Closing the back of a small white desktop robot, this piece holds its loudspeaker, charging socket and three keys, and takes a 20 N push from a USB plug. Measured from the centreline (x), face (y, backward) and desk (z), the housing's rim is at y 61 with an opening 64.2×67.7 centred at z 37, and its 5.8 mm posts end at y 41 at x,z (±21,64) and (±26.5,18), for 2.9×22 screws; the back may reach y 70. A 36 mm loudspeaker with a 30 mm cone and a lead of two 1 mm wires sits at z 47.5, flange at y 58.75, 2 mm screws at x ±21.5; a port board lies at y 58.7 with 2 mm screws at (±12.5,12) and (±18.5,24.5), 2 mm locating holes at (±8.8,17.7), a USB-C socket at z 12.5 for plug bodies up to 12.35×6.5, and 6 mm keys at x 0 and ±11, z 24.5; a 30 mm wide cell ends at y 54, where its protection board spans z 5.0 to 11.4. Yearly need: 50,000.

Everything on this cover faces along y, so a two-plate ABS mould parted at the rim makes it without slides. The skin is 2 mm thick and ends at y 67. A 1.3 mm lip reaches 2.3 mm into the housing with 0.12 mm of play a side.

The posts end far inside, so four wells run 24 mm deep to meet them. Each ends in a socket that slips over its post and leaves 0.1 mm before the floor; the screws therefore clamp the rim. Webs join the wells to the lip.

The grille has 61 holes of 2.1 mm, 211 mm² in all, or 30% of the cone's area. A ring takes the loudspeaker's seal, and gussets brace its two screw bosses. A fork grips the loudspeaker's two 1 mm wires in a slot 0.8 mm wide at the bottom and 0.88 mm at the mouth; in a slot as wide as a wire, which the draft opens from 1.0 to 1.08 mm, they could slide.

The plug's push loads the port board's screws in tension, so their bosses take the screws in by 4.8 mm, point included. A 13 × 7 mm relief, 0.8 mm deep, lets the plug body in. A shelf on two legs stops the cell 0.4 mm behind its end.

CAD program (CadQuery, mm):

```python
"""Rear cover. The back with its lip, screw wells, grille, loudspeaker seat, key holes and port."""

import math
import cadquery as cq

WIDTH, HEIGHT, DEPTH = 67.5, 71.5, 67
BELLY = 1.5  # above the desk
FULL = (5, 6.8)  # how square the section is, above and below
NOSE = ((12.5, 10.5), (10.5, 9.5), (17, 10.5))  # rounding of the face at sides, brow and chin: reach across, length
NOSE_FULL = 2.4
NOSE_ROWS = (0.02, 0.2, 0.6, 1.3, 2.3, 3.6, 5.2, 7.3, 10)
WAIST_ROWS = (13.5, 18, 23.5, 30, 37, 44, 50, 54.5)
TAIL_R = 9
TOP_FALL = 0.4  # the top sinks only this far toward the back, so that the core of the housing's mould can draw out
WALL = 2
DRAFT, BOSS_DRAFT, LEAD_IN = 0.6, 1.2, 0.5
SEAM_Y = 61  # the cover seats on the shell's rim, in the rounding of the back
RIM_INSETS = (1.65, 1.75 + TOP_FALL, 1.65)  # the shell's opening at sides, top and belly
LIP_H, LIP_T, LIP_PLAY = 2.3, 1.3, 0.12
GATE_PAD_W, GATE_PAD_L = 7, 1.6  # a flat for the cover's gate, on the belly
SCREW_L = 6
PILOT_D = 1.6
BOSS_D = 4.2
PIN_D = 1.8
CASE_CLEAR_D = 3.3
UPPER_POST = (21, 64)
LOWER_POST = (26.5, 18)
POST_Y = 41
POST_D = 5.8
POST_PLAY = 0.15
POST_DRAW = 0.1
WELL_D, WELL_WALL, WELL_FLOOR, WELL_SOCKET, WELL_DRAFT, WELL_WEB = 6.2, 1.1, 1.5, 1.5, 1, 7.5
WELL_Y = POST_Y + POST_DRAW + WELL_FLOOR
BOARD_T = 1.2
PORT_Z = 18.5
USB_AT = (0, -6)
USB_TALL = 7.5
USB_OPENING, USB_RELIEF, USB_SUNK = (9.4, 3.6), (13, 7, 0.8), 0.8  # room for a USB Type-C plug's largest overmould, 12.35 x 6.5
PORT_FACE = DEPTH - USB_SUNK - USB_TALL
SPINE_V = -0.8
PORT_PINS = ((-8.8, SPINE_V), (8.8, SPINE_V))
KEY_PITCH = 11
KEY_V = 6
KEY_D = 6
KEY_PLAY = 0.4
KEYS = [(k * KEY_PITCH, KEY_V) for k in (-1, 0, 1)]
PORT_SCREWS = [(side * u, v) for u, v in ((12.5, -6.5), (18.5, KEY_V)) for side in (-1, 1)]  # a pair beside the socket, a pair beside the keys
SPEAKER_Z = 47.5
SPEAKER_D = 36
SPEAKER_EARS = 43
SPEAKER_SHEET = 0.6
SPEAKER_RIM = 1
SEAT_H, SEAT_D, SEAT_WALL, SEAT_PLAY = 3.3, 32.6, 1.1, 0.15
SEAL_T, SEAL_SQUEEZE = 2, 0.65
GUSSET_W, GUSSET_T = 9, 1.1
SPEAKER_Y = DEPTH - WALL - SEAT_H - SEAL_T + SEAL_SQUEEZE - SPEAKER_RIM - SPEAKER_SHEET
GRILLE_R, GRILLE_PITCH, GRILLE_HOLE = 13.5, 3.3, 2.1
CELL_L = 42
CELL_Y = 12
BAY_PLAY = 0.4
BAY_RIB = 1.2
STOP_W = 24
STOP_X = 7
STOP_FOOT = 4
REAR_STOP_Z = 7
WIRE_D = 1
FORK_X, FORK_Z, FORK_Y, FORK_W, FORK_T, FORK_SLOT = 17.5, 33, 51, 4.5, 1.2, 4  # for the loudspeaker's lead
FORK_PINCH = 0.2  # the slot's bottom is this much narrower than a wire
POSTS = [(side * x, z) for x, z in (UPPER_POST, LOWER_POST) for side in (-1, 1)]
SPEAKER_SCREWS = [(u * SPEAKER_EARS / 2, 0) for u in (-1, 1)]


def from_behind(y, z=0):
    """A workplane across the body that looks backward."""
    return cq.Workplane(cq.Plane(origin=(0, y, z), xDir=(-1, 0, 0), normal=(0, 1, 0)))


def squircle(width, height, full):
    """A rounded square with crowned sides; full is one number, or two for above and below."""
    turns = [math.radians(a) for a in (0, 12, 23, 32, 39, 45, 51, 58, 67, 78, 90)]
    quarters = []
    for way, power in zip((1, -1), full if isinstance(full, tuple) else (full, full)):
        reach = [(math.cos(t) ** power + math.sin(t) ** power) ** (-1 / power) for t in turns]
        quarters.append(
            cq.Edge.makeSpline(
                [cq.Vector(r * math.cos(t), way * r * math.sin(t), 0) for r, t in zip(reach, turns)],
                tangents=[cq.Vector(0, way, 0), cq.Vector(-1, 0, 0)],
            )
        )
    above, below = quarters
    outline = cq.Wire.assembleEdges([above, above.mirror("YZ"), below.mirror("YZ"), below])
    return outline.transformGeometry(cq.Matrix([[width / 2, 0, 0, 0], [0, height / 2, 0, 0], [0, 0, 1, 0]]))


def body_section(y, side, top, belly):
    """The body's outline at y, drawn in by so much at the sides, the top and the belly."""
    plane = cq.Plane.named("XZ", origin=(0, y, BELLY + (HEIGHT + belly - top) / 2))
    return squircle(WIDTH - 2 * side, HEIGHT - top - belly, FULL).moved(cq.Location(plane))


def nose_inset(y, reach, length):
    return reach * (1 - (1 - max(1 - y / length, 0) ** NOSE_FULL) ** (1 / NOSE_FULL))


def tail_section(angle, radius):
    """A section of the back's rounding; a smaller radius lies inside the wall."""
    inset = TAIL_R - radius * math.cos(math.radians(angle))
    return body_section(DEPTH - TAIL_R + radius * math.sin(math.radians(angle)), inset, inset + TOP_FALL, inset)


def loft(sections, ruled=False):
    """A solid through the sections."""
    return cq.Workplane(obj=cq.Solid.makeLoft(sections, ruled)).clean()


def about(middle, width):
    return middle - width / 2, middle + width / 2


def rib(x, z, tip, root, draft=DRAFT):
    """A drafted rib along the body, between its limits in x and z at the tip."""
    grow = abs(root - tip) * math.tan(math.radians(draft))
    width, height = abs(x[1] - x[0]), z[1] - z[0]
    return (
        cq.Workplane("XZ", origin=(sum(x) / 2, tip, sum(z) / 2))
        .rect(width, height)
        .workplane(offset=tip - root)
        .rect(width + 2 * grow, height + 2 * grow)
        .loft(ruled=True)
    )


def drafted(places, d, length, draft=DRAFT):
    """Round posts of diameter d at their tips, which thicken along the normal; a negative draft narrows them."""
    post = cq.Solid.makeCone(d / 2, d / 2 + length * math.tan(math.radians(draft)), length)
    return places.eachpoint(lambda place: post.moved(place), True)


def pilot(places, depth):
    """Cored holes for thread-forming screws, from their mouths along the normal."""
    return drafted(places, PILOT_D + 0.1, depth, -DRAFT - 0.2)


def skin():
    """The whole body as one solid."""
    sections = []
    for y in NOSE_ROWS + WAIST_ROWS:
        side, top, belly = (nose_inset(y, *rounding) for rounding in NOSE)
        sections.append(body_section(y, side, top + TOP_FALL * (y / (DEPTH - TAIL_R)) ** 3, belly))
    return loft(sections + [tail_section(angle, TAIL_R) for angle in range(0, 91, 15)])


def grille_holes():
    rows = range(-6, 7)
    spots = [((i + j % 2 / 2) * GRILLE_PITCH, j * GRILLE_PITCH * math.sqrt(3) / 2) for i in rows for j in rows]
    return [spot for spot in spots if math.hypot(*spot) < GRILLE_R]


def lip(y, more):
    return body_section(y, *(inset + LIP_PLAY + more for inset in RIM_INSETS))


rim, inside, mouth = SEAM_Y, DEPTH - WALL, POST_Y - WELL_SOCKET

cover = skin().intersect(from_behind(rim).rect(2 * WIDTH, 4 * HEIGHT).extrude(DEPTH))
low = cover.val().BoundingBox().zmin
cover = (
    cover.union(
        cq.Workplane(origin=(0, rim, low - 0.05)).box(GATE_PAD_W, GATE_PAD_L, WALL / 2, centered=(True, False, False))
    )
    .union(loft([lip(rim - LIP_H, 0.25), lip(rim - LIP_H + 0.6, 0.03), lip(rim, 0)], ruled=True))
    .cut(loft([lip(rim - LIP_H - 1, LIP_T - 0.05), lip(rim + 1.4, LIP_T)], ruled=True))
    .cut(loft([tail_section(angle, TAIL_R - WALL) for angle in range(36, 91, 9)]))
)

# wells whose sockets slip over the shell's posts, and the cell's stop
sockets = from_behind(mouth).pushPoints(POSTS)
wells = cq.Workplane().union(drafted(sockets, WELL_D + 2 * WELL_WALL, DEPTH - mouth, WELL_DRAFT))
for side in (-1, 1):  # webs join them to the lip
    wells = wells.union(
        rib((side * (UPPER_POST[0] - WELL_WEB / 2), side * WIDTH / 2), (UPPER_POST[1] + WELL_WALL, BELLY + HEIGHT), rim - LIP_H + 0.3, DEPTH)
    ).union(rib((side * LOWER_POST[0], side * WIDTH / 2), about(LOWER_POST[1], WELL_WEB), rim - LIP_H + 0.3, DEPTH))
for x in (-STOP_X, STOP_X):
    wells = wells.union(rib(about(x, BAY_RIB), (STOP_FOOT, REAR_STOP_Z), CELL_Y + CELL_L + BAY_PLAY, DEPTH))
wells = wells.union(rib(about(0, STOP_W), about(REAR_STOP_Z, BAY_RIB), CELL_Y + CELL_L + BAY_PLAY, DEPTH))
wells = wells.intersect(
    loft([lip(0, 0.5), lip(rim, 0.5)] + [tail_section(angle, TAIL_R - 1) for angle in (45, 65, 85)], ruled=True)
)
cover = (
    cover.union(wells)
    .cut(drafted(sockets, POST_D + 2 * (POST_PLAY + LEAD_IN), LEAD_IN, -45))
    .cut(sockets.circle(POST_D / 2 + POST_PLAY).extrude(WELL_SOCKET + POST_DRAW))
    .cut(sockets.circle(CASE_CLEAR_D / 2).extrude(WELL_Y - mouth))
    .cut(drafted(from_behind(WELL_Y).pushPoints(POSTS), WELL_D, DEPTH - WELL_Y, WELL_DRAFT))
)

# the fork for the loudspeaker's lead
cover = cover.union(rib(about(FORK_X, FORK_T), about(FORK_Z, FORK_W), FORK_Y, inside + 0.5)).cut(
    rib(about(FORK_X, 2 * FORK_T), about(FORK_Z, WIRE_D - FORK_PINCH), FORK_Y + FORK_SLOT, FORK_Y)
)

# loudspeaker seat, bosses and grille
seat = from_behind(inside - SEAT_H, SPEAKER_Z)
speaker_pins = from_behind(SPEAKER_Y, SPEAKER_Z).polarArray((SPEAKER_D + PIN_D) / 2 + SEAT_PLAY, 45, 360, 4)
cover = (
    cover.union(drafted(seat, SEAT_D + SEAT_WALL, SEAT_H + 0.5, BOSS_DRAFT))
    .cut(drafted(seat, SEAT_D - SEAT_WALL, SEAT_H, -BOSS_DRAFT))
    .union(drafted(speaker_pins, PIN_D - 0.1, inside - SPEAKER_Y + 0.5))
)
for x, _ in SPEAKER_SCREWS:  # gussets across each boss, and a tie to the seat
    cover = cover.union(
        rib(about(x, GUSSET_T), about(SPEAKER_Z, GUSSET_W), SPEAKER_Y + SPEAKER_SHEET + 1, inside + 0.5)
    ).union(rib((math.copysign(SEAT_D / 2, x), x), about(SPEAKER_Z, GUSSET_T), inside - SEAT_H + 1.2, inside + 0.5))
speaker_bosses = from_behind(SPEAKER_Y + SPEAKER_SHEET, SPEAKER_Z).pushPoints(SPEAKER_SCREWS)
cover = (
    cover.union(drafted(speaker_bosses, BOSS_D, inside - SPEAKER_Y, BOSS_DRAFT))
    .cut(pilot(speaker_bosses, SCREW_L - SPEAKER_SHEET + 0.7))
    .cut(from_behind(inside, SPEAKER_Z).pushPoints(grille_holes()).circle(GRILLE_HOLE / 2).extrude(WALL))
)

# bosses and pins for the port board
port_bosses = from_behind(PORT_FACE, PORT_Z).pushPoints(PORT_SCREWS)
port_pins = from_behind(PORT_FACE - BOARD_T, PORT_Z).pushPoints(PORT_PINS)
relief_w, relief_h, relief_r = USB_RELIEF
cover = (
    cover.union(drafted(port_bosses, BOSS_D, inside - PORT_FACE + 0.5, BOSS_DRAFT))
    .cut(pilot(port_bosses, inside - PORT_FACE + 0.4))
    .union(drafted(port_pins, PIN_D - 0.1, inside - PORT_FACE + BOARD_T))
    .cut(from_behind(inside - 1, PORT_Z).pushPoints(KEYS).circle(KEY_D / 2 + KEY_PLAY).extrude(WALL + 1))
    .cut(from_behind(inside - 1, PORT_Z).center(*USB_AT).slot2D(*USB_OPENING).extrude(WALL + 1))
    .cut(
        from_behind(DEPTH - USB_SUNK, PORT_Z)
        .center(*USB_AT)
        .rect(relief_w, relief_h)
        .extrude(USB_SUNK + 1)
        .edges("|Y")
        .fillet(relief_r)
    )
)

result = cover
```
